First segment of a prosthetic finger, hinged at both ends. Datum: knuckle axis; x toward the fingertip, z toward the back of the hand.
- Palm: 7.2 mm slot, clear to 7.4 mm radius behind the axis, under a roof at z = 6.2, between lugs rounded at 7.5 mm. Pin 5.2 mm. Swing 90°, stopped at straight, and when closed by the belly on a wall 6.64 mm behind the axis.
- Fingertip: axis at x = 28, z = -0.8; fork slot 7.2 mm wide, ending 7.4 mm ahead of that axis; its cheeks end 6.06 mm behind the axis, and stop on this segment at straight; pin 5.2 mm; swing 87°.
- Opening elastics, 15 mm round when free, hook over posts 4.2 mm wide. The palm's post ends at x = 0 on a seat at z = 7.8. The tip's starts at its fork's end, 6.2 mm above its axis.
- A 0.8 mm nylon line pulls with 31 N along the underside from palm to tip. The knuckle should close first.
- Neighbouring fingers: 17 mm pitch.
- Knock: 15 N sideways or upward, 59 mm ahead of the knuckle.
- 40 a year.

A tongue at each end, 6.9 mm wide, turns in its 7.2 mm slot and guides the joint sideways. The bores are 5.6 mm. A sideways knock gives 15 × 59 = 885 N mm, which on about 70 mm³ at the knuckle is 13 MPa.

The line runs in a 2.2 mm groove under a hub at each axis. Its arm is 6.2 mm at the knuckle and 4.4 mm at the tip, which helps the knuckle to lead. Between the hubs it passes over a saddle with 2.5 mm rounds, so it never bears on a sharp edge.

The body between the tongues is under 15 mm wide, and its rear is hollowed to 7.9 mm radius to swing round the lugs. Two hooked posts stand on top. At straight, the rear one meets the palm's post, and takes about 100 N in an upward knock. I print it in PLA on its flat belly, posts upward; the front post's underside slopes so that it needs no support.

The part in CadQuery (millimetres):

```python
"""Finger proximal."""

import math
import cadquery as cq

KNUCKLE_R = 7.5            # round of the palm's lugs; the palm's underside also lies so far below the axis
TIP_AXIS = (28, -0.8)      # x and z of a digit's second axis from its first
TUNNEL_D = 2
GROOVE_W = 2.2
REAR_HUB, REAR_HUB_DROP, FRONT_HUB = 5, 0.8, 4
SADDLE_R, SADDLE_REAR, SADDLE_FRONT = 2.5, (9.5, 14.5), 21.5   # centres of its ends; the rear one on a finger and on the thumb
SLOT_W = 7.2
SIDE_PLAY = 0.3            # the slot's sides guide the tongue: a joint cocks by 1.5 degrees at most
TONGUE_W = SLOT_W - SIDE_PLAY
LEAD_IN = 0.3
SWING_GAP = 0.4
TONGUE_R, FORK_R = 7, 5.8  # the rear tongue's round runs from the first at its heel to the second at its shoulder
BEVEL = 0.4
BELLY = TIP_AXIS[1] - FORK_R
BODY_REAR, BODY_FRONT = 4.6, 21.9
BODY_HEEL = (11, 14.5)     # the rear slopes away to here, on a finger and on the thumb
BODY_SLOPE_FROM = 35       # degrees above the axis
THUMB_RELIEF = (9.5, 12)   # radius and angle to which the thumb's slope is hollowed, to clear the palm
PROXIMAL_STATIONS = [(4, 1.8, 18, 3.6), (13, 1.3, 17, 3.6), (23, 0.7, 15.8, 3.8)]   # x, z, depth, fullness
PROXIMAL_WIDTHS = ((14.8, 14.4, 13), (18.4, 17.8, 15.6))   # of a finger and of the thumb
TIP_BACK = 9.4
FORK_ROOT = 7.4
POST_W, POST_H, POST_R, POST_HOOK = 4.2, 3.2, 1.9, 0.8
KNUCKLE_NOSE_R, TIP_NOSE_R = 0.6, 1.4   # the knuckles' posts meet square, the tip joints' round
POST_FOOT, CHIN, CHIN_BACK = 1.2, 5, 1.15   # a post's depth below its seat; the front post leans out over its tongue
REAR_POST = 8.4
FRONT_POST = 10.4
KNUCKLE_SEAT = 7.8         # the elastics lie so far above their axes
TIP_SEAT = TIP_BACK - POST_H
TIP_NOSE = FORK_ROOT - SWING_GAP
BAND = 1.2
BAND_ROOM, POCKET_R = 1.6, 3.2
DIGIT_BORE = 5.6
FAR = 60                   # cuts run out so far


def polar(radius, degrees):
    return radius * math.cos(math.radians(degrees)), radius * math.sin(math.radians(degrees))


def oval(degrees, fullness):
    """A point on a unit superellipse."""
    u, v = polar(1, degrees)
    return polar((abs(u) ** fullness + abs(v) ** fullness) ** (-1 / fullness), degrees)


def oval_section(x, z, width, depth, fullness):
    points = [cq.Vector(x, u * width / 2, z + v * depth / 2) for u, v in (oval(a - 90, fullness) for a in range(0, 360, 15))]
    return cq.Wire.assembleEdges([cq.Edge.makeSpline(points, periodic=True, parameters=list(range(25)))])


def post(length, nose_r, foot=POST_FOOT):
    """A post for an elastic: its nose at the origin, its hook toward +X, its foot so far below the seat."""
    def outline(run):
        return (
            cq.Sketch()
            .push([(run / 2, 0)]).rect(run, POST_W)
            .reset().vertices(">X").fillet(POST_R)
            .reset().vertices("<X").fillet(nose_r)
            .reset()
        )

    neck, head = outline(length - POST_HOOK), outline(length)
    hook = (
        cq.Workplane("XY")
        .placeSketch(neck.moved(cq.Location((0, 0, BAND))), head.moved(cq.Location((0, 0, BAND + POST_HOOK))))
        .loft(ruled=True)
    )
    return (
        hook
        .union(cq.Workplane("XY", origin=(0, 0, -foot)).placeSketch(neck).extrude(BAND + foot))
        .union(cq.Workplane("XY", origin=(0, 0, BAND + POST_HOOK)).placeSketch(head).extrude(POST_H - BAND - POST_HOOK))
        .faces(">Z").edges().chamfer(BEVEL)
    )


def proximal_body(thumb):
    """The wide middle of a proximal segment, hollowed at the rear to swing round the knuckle."""
    clear, relief = KNUCKLE_R + SWING_GAP, [polar(*THUMB_RELIEF)] if thumb else []
    sections = [oval_section(x, z, width, depth, fullness)
                for (x, z, depth, fullness), width in zip(PROXIMAL_STATIONS, PROXIMAL_WIDTHS[thumb])]
    side = (
        cq.Workplane("XZ")
        .polyline([(BODY_HEEL[thumb], BELLY), (BODY_FRONT, BELLY), (BODY_FRONT, FAR), (BODY_REAR, FAR),
                   (BODY_REAR, 0), polar(clear - 0.1, BODY_SLOPE_FROM), *relief])
        .close()
        .extrude(FAR, both=True)
        .cut(cq.Workplane("XZ").circle(clear).extrude(FAR, both=True))
    )
    return cq.Workplane(obj=cq.Solid.makeLoft(sections)).intersect(side)


thumb = False

nose, seat = TIP_AXIS[0] + TIP_NOSE, TIP_AXIS[1] + TIP_SEAT

# A tongue at each end, and the body between them
heel = (-math.sqrt(TONGUE_R ** 2 - BELLY ** 2), BELLY)
part = (
    cq.Workplane("XZ")
    .moveTo(0, FORK_R)
    .threePointArc(polar(FORK_R, 135), (-FORK_R, 0))
    .tangentArcPoint(heel, relative=False)
    .lineTo(TIP_AXIS[0], BELLY)
    .threePointArc((TIP_AXIS[0] + FORK_R, TIP_AXIS[1]), (TIP_AXIS[0], TIP_AXIS[1] + FORK_R))
    .lineTo(nose - FRONT_POST - 2 * BAND_ROOM, seat)
    .lineTo(REAR_POST, KNUCKLE_SEAT)
    .lineTo(BEVEL, KNUCKLE_SEAT)
    .lineTo(0, KNUCKLE_SEAT - BEVEL)
    .close()
    .extrude(TONGUE_W / 2, both=True)
    .faces("|Y").edges().chamfer(LEAD_IN)
    .union(proximal_body(thumb))
)

# Pocket and posts for the two elastics
pocket = (
    cq.Workplane("XY", origin=(0, 0, KNUCKLE_SEAT))
    .box(2 * (REAR_POST + BAND_ROOM), SLOT_W, 10, centered=(True, True, False))
    .edges("|Z").fillet(POCKET_R)
)
chin = (  # the front post's chin prints without support
    cq.Workplane("XZ")
    .polyline([(nose - CHIN_BACK, seat - CHIN), (nose + 1, seat - CHIN), (nose + 1, seat)])
    .close()
    .extrude(TONGUE_W, both=True)
)
part = (
    part.cut(pocket)
    .union(post(REAR_POST, KNUCKLE_NOSE_R).translate((0, 0, KNUCKLE_SEAT)))
    .union(post(FRONT_POST, TIP_NOSE_R, CHIN).rotate((0, 0, 0), (0, 0, 1), 180).translate((nose, 0, seat)))
    .cut(chin)
)

# Bores with lead-ins
for sign in (1, -1):
    side = cq.Plane(origin=(0, sign * TONGUE_W / 2, 0), xDir=(1, 0, 0), normal=(0, sign, 0))
    part = (
        part.copyWorkplane(cq.Workplane(side))
        .pushPoints([(x, -sign * z) for x, z in ((0, 0), TIP_AXIS)])
        .cskHole(DIGIT_BORE, DIGIT_BORE + 2 * LEAD_IN, 90, TONGUE_W)
    )

# The tendon's way: a groove round each hub, and a tunnel over the saddle. The line bears on rounds only.
roof, back = BELLY + SADDLE_R + TUNNEL_D, -TONGUE_R - 1
rounds = (
    cq.Workplane("XZ")
    .moveTo(0, -REAR_HUB_DROP).circle(REAR_HUB)
    .moveTo(*TIP_AXIS).circle(FRONT_HUB)
    .moveTo((SADDLE_REAR[thumb] + SADDLE_FRONT) / 2, BELLY)
    .slot2D(SADDLE_FRONT - SADDLE_REAR[thumb] + 2 * SADDLE_R, 2 * SADDLE_R)
    .extrude(GROOVE_W, both=True)
)
groove = (
    cq.Workplane("XZ")
    .polyline([(back, -FAR), (FAR, -FAR), (FAR, TIP_AXIS[1] - FRONT_HUB + BEVEL),
               (TIP_AXIS[0] - 1, TIP_AXIS[1] - FRONT_HUB + BEVEL), (SADDLE_FRONT + 1.5, roof), (TONGUE_R, roof),
               (0, -REAR_HUB), (0, -REAR_HUB_DROP), (back, REAR_HUB)])
    .close()
    .extrude(GROOVE_W / 2, both=True)
    .cut(rounds)
)

result = part.cut(groove)
```
